- Turns belt drive into rack drive on a cutting gantry. Three per machine, 360 a year.
- Datum: the outer face of the first bearing; plus runs toward the pulley.
- Bearings of 15 mm bore at 0 to 11 and 21 to 32 mm, with a spacer between. A second spacer runs to 42 mm, then a pulley to 70 mm: bore 15 mm, 5 mm keyway, held by an M6 screw and end washer.
- The housing ends at −1.5 mm, with a 30 mm hole.
- Rack: module 1.5, 20°, its pitch line 15 mm from the axis. It is 20 mm wide and lies from −2.5 to −22.5 mm or from −5 to −25 mm, depending on the axis. A fixed face lies at −22.5 mm.
- Load at the teeth: 780 N along the rack at peak, in both directions. A spring also presses the pinion into the rack with up to 385 N.
- The shaft goes in from the rack's side.
- Metal dust; no oil bath.

A pitch line 15 mm from the axis means 20 teeth of module 1.5. At 26 mm across the roots they are cut on the shaft itself, so no joint sits between teeth and bearing. These few teeth wear against metres of rack in dust, hence 42CrMo4 with hardened teeth.

The teeth run from −3 to −21.5 mm: 1.5 mm off the housing and 1 mm off the fixed face. A 20 mm collar gives the first bearing its shoulder and passes through the housing's hole. Everything behind it is 15 mm, so the shaft slides in from the rack's side.

The bearing seats are ground to k5, 15.001 to 15.009 mm, and the pulley's to h7, 14.982 to 15 mm. The wheel runs out in a groove 14.6 mm across. There the 780 N along the rack and the spring's 385 N across it, together 870 N, bend the shaft with up to 870 × 15.25 = 13.3 N m, or 43 MPa.

The shaft ends at 69 mm, 1 mm inside the pulley, so the end washer clamps the pulley and not the shaft.

The model, in build123d:

```python
"""Pinion shaft. The brief's datum, the first bearing's outer face, is at z = -17; z runs toward the pulley."""

import math
from build123d import *

MODULE, PINION_TEETH, BACKLASH = 1.5, 20, 0.06
RACK_PITCH, PINION_R = math.pi * MODULE, MODULE * PINION_TEETH / 2
PINION_Z, COLLAR_D, SHAFT_D, SPACER_L = (-38.5, -20), 20, 15, 10
BEARING_W = 11
BEARING_Z = -17
CIRCLIP_Z = BEARING_Z + 2 * BEARING_W + SPACER_L
PULLEY_Z = CIRCLIP_Z + SPACER_L
PULLEY_L = 28
SHAFT_END = PULLEY_Z + PULLEY_L - 1
KEY = 5
KEY_L = 20
KEY_Z = 38
LEAD_IN = 0.5
COARSE = {3: 0.5, 4: 0.7, 5: 0.8, 6: 1, 8: 1.25, 16: 2}
PX = (1, 0, 0)
PZ = (0, 0, 1)
NZ = (0, 0, -1)
FOOT = (Align.CENTER, Align.CENTER, Align.MIN)
BOTH = (-1, 1)


def drill(spots, way, d, depth):
    """Round holes that enter at the spots and run the given way."""
    with Locations(*[Plane(origin=spot, z_dir=way) for spot in spots]):
        Cylinder(d / 2, depth, align=FOOT, mode=Mode.SUBTRACT)


def pointed(spots, way, d, depth):
    """Blind holes that end in the drill's point."""
    drill(spots, way, d, depth)
    with Locations(*[Plane(origin=Vector(spot) + Vector(way) * depth, z_dir=way) for spot in spots]):
        Cone(d / 2, 0, 0.3 * d, align=FOOT, mode=Mode.SUBTRACT)


def tap(spots, way, m, depth):
    """Blind threads, drilled three pitches deeper."""
    drill(spots, way, m, depth)
    pointed(spots, way, round(m - COARSE[m], 1), depth + 3 * COARSE[m])


def outline(points, plane=Plane.XY):
    """A polygon; a third number rounds that corner."""
    with BuildSketch() as sketch:
        Polygon(*[p[:2] for p in points], align=None)
        for x, y, r in (p for p in points if len(p) == 3):
            fillet(sketch.vertices().sort_by_distance((x, y, 0))[0], r)
    face = sketch.face()
    return plane * (face if face.normal_at().Z > 0 else -face)


def turned(points):
    """A half section (radius, z), to revolve about z."""
    return outline(points, Plane.XZ)


def pinion_section():
    """Involute teeth of 20 degrees, one of them on +x."""
    pressure = math.radians(20)
    base, root, tip = PINION_R * math.cos(pressure), PINION_R - 1.25 * MODULE, PINION_R + MODULE
    involute = lambda r: math.tan(a := math.acos(min(base / r, 1))) - a
    half = lambda r: (RACK_PITCH / 2 - BACKLASH) / (2 * PINION_R) + involute(PINION_R) - involute(r)
    polar = lambda r, a: (r * math.cos(a), r * math.sin(a))
    radii, step = [base + (tip - base) * f for f in (0, 0.1, 0.3, 0.6, 1)], 2 * math.pi / PINION_TEETH
    with BuildSketch() as section:
        with BuildLine():
            for a in (k * step for k in range(PINION_TEETH)):
                for s in BOTH:
                    Line(polar(root, a + s * half(base)), polar(base, a + s * half(base)))
                    Spline([polar(r, a + s * half(r)) for r in radii])
                ThreePointArc(polar(tip, a - half(tip)), polar(tip, a), polar(tip, a + half(tip)))
                ThreePointArc(polar(root, a + half(base)), polar(root, a + step / 2), polar(root, a + step - half(base)))
        make_face()
    return section.sketch


SEAT_D, PULLEY_SEAT_D, KEY_DEPTH, END_THREAD = SHAFT_D + 0.01, SHAFT_D - 0.02, 3, 14  # rounded; make them k5 (15.001 to 15.009) and h7 (14.982 to 15)
RUN_OUT_D, RUN_OUT_W = 14.6, 2  # for the grinding wheel
SHAFT_STEPS = [(PULLEY_SEAT_D - 2 * LEAD_IN, SHAFT_END), (PULLEY_SEAT_D, SHAFT_END - LEAD_IN), (PULLEY_SEAT_D, CIRCLIP_Z + 1), (SEAT_D, CIRCLIP_Z),
               (SEAT_D, BEARING_Z), (COLLAR_D, BEARING_Z), (COLLAR_D, PINION_Z[1])]  # diameter, z

with BuildPart() as shaft:
    extrude(Plane.XY.offset(PINION_Z[0]) * pinion_section(), PINION_Z[1] - PINION_Z[0], dir=PZ)
    revolve(turned([(0, SHAFT_END), *[(d / 2, z) for d, z in SHAFT_STEPS], (0, PINION_Z[1])]), Axis.Z)
    with BuildSketch(Plane.XZ):
        with Locations((RUN_OUT_D / 2, BEARING_Z)):
            Rectangle(RUN_OUT_W, RUN_OUT_W, align=Align.MIN)
    revolve(axis=Axis.Z, mode=Mode.SUBTRACT)
    with BuildSketch(Plane(origin=(SHAFT_D / 2 - KEY_DEPTH, 0, KEY_Z), x_dir=PZ, z_dir=PX)):
        SlotOverall(KEY_L, KEY)  # DIN 6885 keyway
    extrude(amount=KEY, mode=Mode.SUBTRACT)
    tap([(0, 0, SHAFT_END)], NZ, 6, END_THREAD)

result = shaft.part
```
